Half of a toy's drive gearbox; its mirror image closes it. This shape is the lid on the robot's left and the base on its right. Origin: drive axle, on the split; x back, y up.

- Axle: 2 mm. Its gear is 18.7 across and reaches 3 from the split.
- Gear pins, 1.5 × 14, at (0.5, 11.5) and (-9.7, 6.2), for gears 14.6 and 18.7 across; thrust faces 5.95 from the split.
- Motor: axis along x at y 11.5, front at x 10.7, 25 long, 20 across, 15 over flats parallel to the split; end bosses 6 and 10.
- Ribs of the pod (the shell round the gearbox) at the motor's flats, 1.1 thick, x 13.7 to 29.7: on the base's side two, at y 6.2 and 16.8, 7.6 from the split, which take the motor's torque; on the lid's side one, at y 13.1, 7.7 from the split.
- Fixing points: (-15, 18.7) and (13.6, -3.3), 1.9 from the split.
- Room: 8.05 from the split; below y -9.7 only 5.1, down to -11.2, in a slot 11.6 wide about x 0. Behind, the pod's inside is round: radius 17 about (28.3, 7.5) at the split.
- Wheel load 1.1 N, 10.65 from the split; motor 1.2 mN m.
- Keep floor dust out. 200,000 a year.

All shafts lie either across the split or in it, so the half is an open tray that a straight-pull mould can form. ABS is stiff enough for these loads, and injection moulding repeats the gear centres.

The tray is 7.75 mm deep with 1.2 mm walls. Round the axle it is only 4.95 deep, which lets the big gear's housing dip into the low room. A boss there rises to full depth and gives the axle a 4.6 mm long bearing, close to the overhung wheel.

Thrust pads stand 0.6 mm above the inside and keep the gears off the walls. The pins end in blind holes, so no dust enters there.

The motor's flat lies 7.5 mm from the split. A wall over it would reach 8.7, more than the room allows, so the cradle has a window there and grips the round sides and the ends. A round seat cannot stop the motor from turning; the pod's two ribs do that, at the flat in the base's window, which must stay open for them.

Two 1.9 mm ears take the screws.

CAD program (build123d, mm):

```python
"""Gearbox half A.

Origin: the middle of the pod round the gearbox, on the split; the drive axle is at (-2, -7.5). x back, y up; the half lies toward +z.
"""

import functools
from math import acos, atan2, cos, degrees, hypot, radians, sin, tan
from build123d import *

WALL = 1.5  # of the pod round the gearbox; the cradle is trimmed to clear it
DRAFT = 0.5  # degrees, where no other is given: the motor's window and the terminals' notch
CLEAR = 2.5
BOSS = 4.6
POD_Z = 21
POD_SPAN = 26.3
POD_R = 18.7
TYRE_D = 27
MODULE = 0.5
SMALL = 10
LARGE = 36
SHIFT = 0.35
CENTRES = MODULE * (SMALL + LARGE) / 2
MOTOR_D = 20
MOTOR_L = 25
MOTOR_CAP = 5
MOTOR_BOSS = 6
MOTOR_TAIL = 10
MOTOR_X = 8.7
MOTOR_Y = 4
BOX_H, BOX_WALL, BOX_EARS, EAR_T = 7.75, 1.2, [(-17, 11.2), (11.6, -10.8)], 1.9
SUMP_H = 4.95
CROWN_AT, AXLE_AT = (-1.5, MOTOR_Y), (-2, TYRE_D / 2 - POD_Z)
GEAR_PIN = (1.5, 14)
AXLE_D = 2
RUN = 0.15
PAD_FACE = BOX_H - BOX_WALL - 0.6  # bosses for the pins, from the split
OUTPUT_W = 3
AXLE_PAD = OUTPUT_W + 0.15  # the axle's bearings, from the split


def bearing(a, b):
    return degrees(atan2(b[1] - a[1], b[0] - a[0]))


def toward(start, length, angle):
    return start[0] + length * cos(radians(angle)), start[1] + length * sin(radians(angle))


def slope(angle):
    return tan(radians(angle))


COMPOUND_AT = toward(CROWN_AT, CENTRES, bearing(CROWN_AT, AXLE_AT) - degrees(acos(hypot(CROWN_AT[0] - AXLE_AT[0], CROWN_AT[1] - AXLE_AT[1]) / 2 / CENTRES)))
CUT = Mode.SUBTRACT
KEEP = Mode.INTERSECT


def outline(corners, inset=0):
    """A face through anticlockwise corners (x, y, radius), its sides moved in by inset."""
    spots, runs = [Vector(x, y) for x, y, _ in corners], []
    for k, (spot, (_, _, radius)) in enumerate(zip(spots, corners)):
        a, b = (spot - spots[k - 1]).normalized(), (spots[(k + 1) % len(spots)] - spot).normalized()
        left = Vector(-a.Y - b.Y, a.X + b.X) / (1 + a.dot(b))
        turn = atan2(a.cross(b).Z, a.dot(b))
        way = 1 if turn > 0 else -1
        spot, radius = spot + left * inset, radius and radius - way * inset
        leg = radius * tan(abs(turn) / 2)
        runs.append([spot - a * leg, spot + (left - left.normalized()) * radius * way, spot + b * leg] if radius > 0.05 else [spot])
    edges = []
    for before, run in zip(runs[-1:] + runs, runs):
        edges.append(Edge.make_line(before[-1], run[0]))
        if len(run) > 1:
            edges.append(Edge.make_three_point_arc(*run))
    return Face(Wire(edges))


def polygon(*points):
    """A face through points (x, y) or (x, y, radius)."""
    return outline([(*point, 0)[:3] for point in points])


def racetrack(section, span, half=False):
    """A section (radius, height) carried round a slot whose centres lie at +-span on x; half: the side of +y only."""
    end = Pos(span, 0, 0) * Plane.XZ.location * section
    quarter = Solid.revolve(end, 90, Axis((span, 0, 0), (0, 0, 1)))
    if half:
        bend = quarter
    else:
        bend = Solid.revolve(end.rotate(Axis((span, 0, 0), (0, 0, 1)), -90), 180, Axis((span, 0, 0), (0, 0, 1)))
    straight = Solid.extrude(end.rotate(Axis((span, 0, 0), (0, 0, 1)), 90), (-2 * span, 0, 0))
    others = [bend.mirror(Plane.YZ)] + ([] if half else [straight.mirror(Plane.XZ)])
    return straight.fuse(bend, *others).clean()


def turned(*points):
    """A solid of revolution about z from its section (radius, height[, blend])."""
    return Solid.revolve(Plane.XZ.location * polygon(*points), 360, Axis.Z)


def pin(d, start, end, at=(0, 0), plane=Plane.XY, draft=DRAFT):
    """A round boss or hole along the plane's normal: d across at end, wider toward start."""
    base = Plane(plane.from_local_coords((*at, start)), plane.x_dir, plane.z_dir * (1 if end > start else -1))
    length = abs(end - start)
    return Solid.make_cone(d / 2 + length * slope(draft), d / 2, length, base) if draft else Solid.make_cylinder(d / 2, length, base)


def bar(size, start, end, at=(0, 0), plane=Plane.XY, draft=DRAFT, turn=0):
    """A rib or slot along the plane's normal: of that size at end, wider toward start."""
    grow = abs(end - start) * slope(draft)
    base = plane.location * Pos(*at, start) * Rot(0, 0, turn) * Rot(-90 if end < start else 90, 0, 0)
    w, h = size
    wedge = Solid.make_wedge(w + 2 * grow, abs(end - start), h + 2 * grow, grow, grow, w + grow, h + grow)
    return base * Pos(-w / 2 - grow, 0, -h / 2 - grow) * wedge


def block(x, y, z):
    """A box between two values on each axis."""
    return Pos(min(x), min(y), min(z)) * Solid.make_box(*(abs(b - a) for a, b in (x, y, z)))


def bore(d, mouth, end, at=(0, 0), lead=0.25):
    """A hole for a steel pin, with its lead-in."""
    return Pos(*at) * turned((0, mouth), (d / 2 + lead, mouth), (d / 2, mouth + lead), (d / 2, end), (0, end))


MOTOR = Plane((MOTOR_X, MOTOR_Y, 0), (0, 1, 0), (-1, 0, 0))  # in the gearbox's frame, whose z = 0 is its split


@functools.cache
def gearbox_skin(inset=0):
    """The half of the gearbox toward +z as a solid."""
    top, big, taper = BOX_H - inset, MODULE * (LARGE / 2 + 1 - SHIFT) + 0.4 + BOX_WALL - inset, 1
    with BuildPart() as skin:
        add(pin(2 * big - 0.2, 0, top, COMPOUND_AT, draft=taper))
        add(pin(2 * big - 4.2, 0, top, CROWN_AT, draft=taper))
        add(pin(2 * big - 0.2, 0, SUMP_H - inset, AXLE_AT, draft=taper))
        neck = MOTOR_X - CROWN_AT[0] - inset
        add(bar((neck - 0.3, 13.5 - 2 * inset), 0, top, (CROWN_AT[0] + neck / 2, MOTOR_Y - 1), draft=taper))
        add(bar((neck - 0.4, 6 - 2 * inset), 0, top - 2.2, (CROWN_AT[0] + neck / 2, MOTOR_Y + 5.2), draft=taper))  # braces the cradle; the leads pass over the step
    return skin.part


def motor_room(grow):
    r, end = MOTOR_D / 2 + grow, -MOTOR_L - grow
    return MOTOR.location * turned((0, end - 0.35), (r - 0.5, end + 0.02), (r - 0.5, MOTOR_CAP - MOTOR_L - grow + 0.03), (r, MOTOR_CAP - MOTOR_L - grow + 0.05), (r, grow - 0.02), (0, grow + 0.35))


def cradle_openings():
    """Windows at the motor's flats, and notches for its bearings and terminals."""
    notches = [MOTOR.location * pin(d + 0.15, -MOTOR_L / 2, end, draft=0) for d, end in ((MOTOR_BOSS, 2), (MOTOR_TAIL, -MOTOR_L - 3))]
    notches.append(bar((4, 15.6), -1, 1.8, (MOTOR_X + MOTOR_L + 1, MOTOR_Y)))
    return notches + [bar((MOTOR_L + 0.25, 14.4), 0, BOX_H + 1, (MOTOR_X + MOTOR_L / 2, MOTOR_Y))]


def gearbox_half():
    with BuildPart() as cradle:
        add(motor_room(BOX_WALL))
        add(racetrack(polygon((0, -1), (POD_R - WALL - 0.3, -1), (POD_R - WALL - 0.75, BOX_H + 1), (0, BOX_H + 1)), POD_SPAN), mode=KEEP)
    with BuildPart() as half:
        add(gearbox_skin())
        add(cradle.part)
        add(block((-50, 50), (-20, 20), (0, BOX_H)), mode=KEEP)
        for at, root in zip(BOX_EARS, (COMPOUND_AT, (7, -10.8))):
            add(pin(BOSS + 0.6, 0, EAR_T, at, draft=0))
            add(bar((5, BOSS + 0.6), 0, EAR_T, toward(at, 2.5, bearing(at, root)), draft=0, turn=bearing(at, root)))
            add(pin(CLEAR, -1, 3, at, draft=0), mode=CUT)
        add(pin(5.6, SUMP_H - 0.5, BOX_H, AXLE_AT, draft=1))
        add(gearbox_skin(BOX_WALL), mode=CUT)
        add(motor_room(0.1), mode=CUT)
        for opening in cradle_openings():
            add(opening, mode=CUT)
        for at in (CROWN_AT, COMPOUND_AT):  # thrust pads
            add(pin(3.6, BOX_H - 1, PAD_FACE, at, draft=0))
            add(bore(GEAR_PIN[0] + 0.02, PAD_FACE, GEAR_PIN[1] / 2 + 0.1, at, 0.15), mode=CUT)
        add(pin(3.9, BOX_H - 1, AXLE_PAD, AXLE_AT, draft=0))
        add(bore(AXLE_D + RUN, AXLE_PAD, BOX_H, AXLE_AT), mode=CUT)
    return half.part


@functools.cache
def make_gearbox_half_a():
    """The left gearbox's lid and the right one's base."""
    return gearbox_half()


result = make_gearbox_half_a()
```
